One of the rods that hold a robot's tool level joins two forged eyes whose pivots end up 1,280 mm apart; the eyes are bored only after the rod is complete. Each eye offers a 37 mm spigot, 22 mm long, and a bevelled shoulder that ends 72 mm from its pivot. What is wanted is the piece between them: it sees up to 10 kN in push and pull, may change length by 0.2 mm at most under that load, works in a hosed hall, and is needed 600 times a year.

Stiffness decides here, not strength. A tube 48 mm outside with a 5 mm wall has 675 mm² of steel. At 10 kN it is stressed to 15 MPa and changes length by 10,000 × 1,280 / (675 × 210,000) = 0.09 mm over the whole rod, half of what is allowed. It would buckle only at about 200 kN.

The 38 mm bore slips over the spigots, which line the eyes up for welding. As the eyes bring the weld bevel with them, the tube is simply sawn square at 1,280 − 2 × 72 = 1,136 mm. The saw's tolerance does not matter, because boring sets the rod's length later. A 3 mm hole, 40 mm from one end, lets the air out while the second eye is welded on. Left open, it would let the hosing in, and the tube would rust from within, where no paint reaches. So a weld spot closes it once the rod has cooled, before the eyes are bored. S355 welds well; the rod is painted afterwards.

The model, in FreeCAD:

```python
"""Lower rod tube, along Z from its sawn end at Z = 0; the pivot of the eye at that end lies at Z = -72."""

import FreeCAD as App
import Part
from FreeCAD import Vector

LOWER_ARM = 1280
ROD_TUBE, ROD_WALL, ROD_START = 48, 5, 72

length = LOWER_ARM - 2 * ROD_START
outside = Part.makeCylinder(ROD_TUBE / 2, length)
bore = Part.makeCylinder(ROD_TUBE / 2 - ROD_WALL, length)

# lets air out while the eyes are welded on; a weld spot then closes it
vent = Part.makeCylinder(3 / 2, ROD_WALL + 3, Vector(0, -ROD_TUBE / 2 - 2, 40), Vector(0, 1, 0))

result = outside.cut(bore).cut(vent)
Part.show(result)
```
